- End plate that joins a bracing strut to the back of a plough's board.
- Datum: centre of the joint.
- Strut: hollow section 300 wide, 400 high, 12 wall. It meets the plate at 45 degrees in plan, so its print is 424 × 400.
- Board pad: 640 wide, 610 high, with a central window 360 × 370. Ten M30 tapped holes in two level rows, 250 above and below centre, at 125 pitch.
- Load: up to 1.47 MN along the strut, as the soil pushes the board back against it; that is 1.04 MN square to the joint and 1.04 MN sideways.
- In 3,000 m of sea water. The strut floods from its other end; the pad's window is closed behind by the board, and must flood too.
- Bolted up on deck with a wrench.
- Eight a year.

The strut's walls stand outside the pad's window, so the square push goes straight through the plate into the pad. Sideways load decides the thickness. Ignoring friction, each of ten bolts takes 104 kN, and a 30 mm plate bears it at 104,000 / (30 × 30 mm) = 116 MPa. S355 cut from plate is enough.

The plate matches the pad, 640 × 610 mm. Both bolt rows lie beyond the strut's upper and lower walls. A 56 mm washer clears the wall by 22 mm, so a wrench gets on every head although the strut leans over at 45 degrees.

A 220 mm hole in the middle opens the pad's window to the strut, so that this closed pocket floods. It stays inside the strut's print and takes no metal from under its walls.

The ten 33 mm holes are drilled after welding. At a trial assembly, pointed screws in the pad's threads mark their centres on the plate; the brace is then taken off and drilled. A long welded brace would not otherwise land on its threads.

CAD program (build123d, mm):

```python
"""Outer strut plate. It is drawn flat about its middle plane: x runs level along the joint and y is up."""

from build123d import *

def row(first, pitch, count):
    return [first + k * pitch for k in range(count)]


def grid(us, vs):
    return [(u, v) for u in us for v in vs]


HEAVY = 30
CLEAR = {10: 11, 12: 14, 16: 18, 20: 22, 24: 26, 30: 33, 36: 39}  # ISO 273 medium, rounded up to whole millimetres
BOARD_BOLT = 30
MAN_HOLE = 220
STRUT_PLATE_H = 610
OUTER_PLATE_W = 640
OUTER_HOLES = grid(row(-250, 125, 5), (-250, 250))


def holes(d, *points):
    with Locations(*points):
        Circle(d / 2, mode=Mode.SUBTRACT)


with BuildPart() as part:
    with BuildSketch():
        Rectangle(OUTER_PLATE_W, STRUT_PLATE_H)
        holes(MAN_HOLE, (0, 0))
        holes(CLEAR[BOARD_BOLT], *OUTER_HOLES)
    extrude(amount=HEAVY / 2, both=True)

result = part.part
```
